- Two of these, face to face, hold a quartz flow cell and connect its tubes; 2,000 a year.
- Datum: centre of the quartz; z along the liquid channel, away from the centre.
- Quartz: 4.5 mm square, its end at z 4.0. A PTFE gasket, 4.5 across, 1.5 bore and 0.5 thick, must be squeezed by about 18%.
- Slides in a 19 mm bore. At z 14.5 it meets a stop or an 18 mm disc spring, which loads the stack with 200 N.
- A 3 mm pin parallel to z, 6.8 mm from the axis, aligns both holders. Leaks must be able to run past on the opposite side.
- Tube port: M6 × 1, flat floor, for 1/16 inch tube, its axis at z 10, square to the plane of the pin.
- Light enters and leaves around z 0 through 8 mm windows in the bore's wall.
- Sees 20 bar; water, methanol, acetonitrile, ethanol. Little dead volume.

PEEK stands the solvents and takes a thread, and it is softer than quartz, so it will not chip the cell's edges. The body is turned to 18.94 mm, 0.06 mm under the bore, and the pocket, holes and port are milled and drilled.

The pocket is 4.6 mm square with relieved corners and a small lead-in. Its floor at z 4.41 leaves 0.41 mm for a 0.5 mm gasket, a squeeze of 18%. The quartz enters by only 0.6 mm, so most of it stays in the light. From the nose at z 3.4 the face slopes back to z 5.5 at the rim, clear of the windows.

The liquid path is a 0.8 mm duct up the axis and out to a port floor only 1.8 mm from it. It holds about 4 µL. The M6 thread still gets 6 mm of length.

Two like holes of 3.1 mm stand opposite each other. One takes the pin and the other drains leaks, so the same piece serves above and below.

The model, in FreeCAD:

```python
"""Cell holder."""

import FreeCAD as App
import Part
from FreeCAD import Vector

X = Vector(1, 0, 0)
Z = Vector(0, 0, 1)
SIDES = (-1, 1)

DOWEL_D = 3
QUARTZ = 4.5
QUARTZ_L = 8
GASKET_T, SQUEEZE = 0.5, 0.09
HOLDER_Z = QUARTZ_L / 2 + GASKET_T - SQUEEZE  # floor of the holder's pocket, from the beam
STACK_D, STACK_END, NOSE_Z, PORT_Z, PORT_FLOOR, DUCT_D = 19, 14.5, 3.4, 10, 1.8, 0.8
PORT_THREAD, POCKET_LEAD = PORT_FLOOR + 1.5, 0.25
KEY_Y = 6.8
SHOULDER_Z = 5.5


def holes(body, points, along, d, depth):
    return body.cut([Part.makeCylinder(d / 2, depth, Vector(*p), along) for p in points])


def rounded_square(side, radius, z):
    """A wire about the z axis, with rounded corners."""
    c = side / 2 - radius
    corners = [(c, c), (-c, c), (-c, -c), (c, -c)]
    arcs = [
        Part.makeCircle(radius, Vector(x, y, z), Z, 90 * i, 90 * (i + 1))
        for i, (x, y) in enumerate(corners)
    ]
    edges = []
    for arc, following in zip(arcs, arcs[1:] + arcs[:1]):
        edges += [arc, Part.makeLine(arc.Vertexes[-1].Point, following.Vertexes[0].Point)]
    return Part.Wire(edges)


r = STACK_D / 2 - 0.03
nose = Part.makeCone(4.5, r, SHOULDER_Z - NOSE_Z, Vector(0, 0, NOSE_Z))
part = nose.fuse(Part.makeCylinder(r, STACK_END - SHOULDER_Z, Vector(0, 0, SHOULDER_Z)))

pocket = QUARTZ + 0.1
part = part.cut(Part.makeBox(pocket, pocket, HOLDER_Z, Vector(-pocket / 2, -pocket / 2, 0)))  # keys the quartz
part = holes(part, [(a * QUARTZ / 2, b * QUARTZ / 2, 0) for a in SIDES for b in SIDES], Z, 1.5, HOLDER_Z)

# lead-in
sections = [
    rounded_square(pocket + 2 * grow, 0.8 + grow, NOSE_Z + POCKET_LEAD - grow)
    for grow in (POCKET_LEAD, 0)
]
part = part.cut(Part.makeLoft(sections, True))

part = holes(part, [(0, s * KEY_Y, 0) for s in SIDES], Z, DOWEL_D + 0.1, STACK_END)
part = holes(part, [(0, 0, 0)], Z, DUCT_D, PORT_Z + 0.6)
part = holes(part, [(0, 0, PORT_Z)], -X, DUCT_D, r)
part = holes(part, [(-PORT_FLOOR, 0, PORT_Z)], -X, 5, r)  # M6 flat-bottomed port
part = holes(part, [(-PORT_THREAD, 0, PORT_Z)], -X, 6, r)

result = part
Part.show(result)
```
